When an extending table is pushed shut, small pins in the edge of one board enter sockets in the next and bring the two surfaces level. We use six in each table, so 12,000 a year.

Measure along the pin from the board's edge. The board is 18 mm MDF with a bore 7.9 mm wide and 14.5 mm deep at mid-thickness. The socket opposite is 6.4 mm wide and 14 mm deep. The boards may step by no more than 0.5 mm at the seam, and half of that is reserved for differences in board thickness. They can arrive a millimetre or two out of line, and they are pushed together by hand.

With someone leaning beside the seam, one pin may have to take 200 N crosswise. It must not rust or come loose.

Brass bar suits this: it turns quickly, does not rust and slides well in a socket.

The working end is 5.9 mm thick. In a 6.4 mm socket it can move 0.25 mm from centre, which is just the share of the step allowed to it. It projects 12 mm and stays 2 mm clear of the socket's bottom, so the boards and not the pins stop the closing. The nose has a 2.5 mm radius and finds the socket from about 2 mm aside.

With 200 N at the start of the nose, 9.5 mm out, the root sees 1,900 N·mm / 20.2 mm³ = 94 MPa, moderate for this brass.

The other end is a shank, 8 mm thick and 14 mm long, pressed into the 7.9 mm bore. A short taper at its inner end starts it straight, and the bore's extra 0.5 mm lets the shoulder come level with the board's edge. A smooth shank would have only its press of 0.05 mm a side, which slackens as the MDF gives, and the pin could work loose. So the 13 mm between shoulder and taper has a straight knurl, 8 mm over the crests, with three ring grooves turned across it, and the shank is pressed in with a drop of epoxy in the bore. The epoxy rises along the knurl, which is 0.3 mm deep, and sets in the rings, which hold the pin against a pull. The rings are 1 mm wide and 0.4 mm deep and leave 7.2 mm of brass, still more than the 5.9 mm at the root. Tumbling takes off the burrs.

The part in CadQuery (millimetres):

```python
"""Table pin."""

import cadquery as cq

PIN_D = 5.9
PIN_L = 12
SHANK_D = 8
SHANK_L = 14
LEAD = 0.5
TIP_R = 2.5
KNURL_N = 24
KNURL_DEPTH = 0.3
RING_Z = (-3, -6.5, -10)
RING_W = 1
RING_DEPTH = 0.4

pin = (
    cq.Workplane("XZ")
    .moveTo(0, -SHANK_L)
    .lineTo(SHANK_D / 2 - LEAD, -SHANK_L)
    .lineTo(SHANK_D / 2, 2 * LEAD - SHANK_L)
    .lineTo(SHANK_D / 2, 0)
    .lineTo(PIN_D / 2, 0)
    .lineTo(PIN_D / 2, PIN_L - TIP_R)
    .tangentArcPoint((PIN_D / 2 - TIP_R, PIN_L), relative=False)
    .lineTo(0, PIN_L)
    .close()
    .revolve(360, (0, 0, 0), (0, 1, 0))
)

# The knurl runs out through the taper, so that epoxy rises along it and sets in the rings
knurl = (
    cq.Workplane("XY", origin=(0, 0, -SHANK_L))
    .polarArray(SHANK_D / 2, 180 / KNURL_N, 360, KNURL_N)
    .polygon(4, 2 * KNURL_DEPTH)
    .extrude(SHANK_L + 1)
)
rings = (
    cq.Workplane("XZ")
    .pushPoints([(SHANK_D / 2, z) for z in RING_Z])
    .rect(2 * RING_DEPTH, RING_W)
    .revolve(360, (0, 0, 0), (0, 1, 0))
)

result = pin.cut(rings).cut(knurl)
```
